On top of a spring-loaded steering arm sits a cap that holds the spring down. Datum: the top of the hub's sleeve, z up.

What it meets:
- Sleeve: 6.3 mm outside, 4.4 mm bore, fixed to the output.
- Coil spring, 9.7 mm outside, 1 mm wire: its upper end must sit at z 5.25 whatever the screw's torque. Force 29 N, rising to 43 N.
- Arm: its inner floor, with a 6.5 mm hole, rises from z -1.75 and must be stopped at z 0. Its outer ring, 11.9 mm across, then reaches z 3.1 and must stay clear.
- Countersunk M2.5 x 14 screw with a 5 mm head, not to stand proud. The tapped hole that it enters starts at z -3.1 and needs at least 4 mm of engagement.

The cap is the part that buyers see first, so marks from manufacture should not stand out.

The spring's length has to come from hard contact, so a central boss runs down from the roof and lands on the sleeve. However tight the screw, the spring seat stays at z 5.25.

At 7.2 mm the boss is wider than the arm's hole, so the same end face stops the lift. It also fits inside the coil, with about 0.2 mm to spare all round, and keeps it central. Below it, a 4.2 mm pilot, 0.8 mm long, centres the cap in the sleeve.

The cap is 12 mm across. Its rim reaches down to z 3.65, which covers the spring's end and clears the raised arm by 0.55 mm. The roof is 1 mm thick. The head sits flush in its countersink at z 6.25, which leaves 4.65 mm of screw in the thread.

It is moulded in glass-filled nylon, stiff enough for the 43 N. The gate is in the top face, so its scar hides in a dimple 0.15 mm deep.

The part in CadQuery (millimetres):

```python
"""Saver cap. Origin: the middle of the top face. Its boss seats on the hub's sleeve and ends the arm's lift."""

import math
import cadquery as cq

DRAFT = 0.5


def tan(angle):
    return math.tan(math.radians(angle))


EDGE_R = 0.2
MOULD_PLAY = 0.2
RAMP_LEAD = 21
SAVER_TURN = 30
SAVER_LIFT = RAMP_LEAD * SAVER_TURN / 360
SLEEVE_BORE = 4.4
SAVER_HOLE = 2.7
ARM_Z = 32.6
WELL_D = 10.1
WELL_FLOOR = 0.8
CAP_TOP, CAP_D, CAP_H, CAP_CHAMFER, CAP_ROOF = 41.4, 12, 2.6, 1.1, 1
DIMPLE_X = 3.8
DIMPLE_D = 1.2
DIMPLE_DEPTH = 0.15
CAP_BOSS_D, CAP_PILOT_H = 7.2, 0.8
SLEEVE_TOP = ARM_Z + WELL_FLOOR + SAVER_LIFT
SAVER_HEAD_D = 5
SAVER_HEAD_RIM = 0.25

boss = CAP_TOP - SLEEVE_TOP
bottom = boss + CAP_PILOT_H
pilot_r = (SLEEVE_BORE - MOULD_PLAY) / 2
cap = (
    cq.Workplane("XZ")
    .polyline([
        (0, 0),
        (CAP_D / 2 - CAP_CHAMFER, 0),
        (CAP_D / 2, -CAP_CHAMFER),
        (CAP_D / 2, -CAP_H + EDGE_R),
        (CAP_D / 2 - EDGE_R, -CAP_H),
        # Well of the spring, boss and pilot
        (WELL_D / 2, -CAP_H),
        (WELL_D / 2 - (CAP_H - CAP_ROOF) * tan(DRAFT), -CAP_ROOF),
        (CAP_BOSS_D / 2 + (boss - CAP_ROOF) * tan(DRAFT), -CAP_ROOF),
        (CAP_BOSS_D / 2, -boss),
        (pilot_r, -boss),
        (pilot_r, -bottom + EDGE_R),
        (pilot_r - EDGE_R, -bottom),
        (0, -bottom),
    ])
    .close()
    .revolve(360, (0, 0, 0), (0, 1, 0))
)

# Dimple that sinks the gate's scar
dimple = cq.Solid.makeCone(
    DIMPLE_D / 2, DIMPLE_D / 2 - DIMPLE_DEPTH, DIMPLE_DEPTH,
    pnt=cq.Vector(DIMPLE_X, 0, 0), dir=cq.Vector(0, 0, -1),
)
cap = cap.cut(cq.Workplane(obj=dimple))

# Countersunk hole
hole = cq.Solid.makeCone(
    SAVER_HOLE / 2 + bottom * tan(DRAFT), SAVER_HOLE / 2, bottom,
    pnt=cq.Vector(0, 0, 0), dir=cq.Vector(0, 0, -1),
)
sink = SAVER_HEAD_D / 2 + 0.1
countersink = (
    cq.Workplane("XZ")
    .polyline([(0, 0), (0, -SAVER_HEAD_RIM - SAVER_HEAD_D / 2), (sink, 0.1 - SAVER_HEAD_RIM), (sink, 0)])
    .close()
    .revolve(360, (0, 0, 0), (0, 1, 0))
)
result = cap.cut(cq.Workplane(obj=hole)).cut(countersink)
```
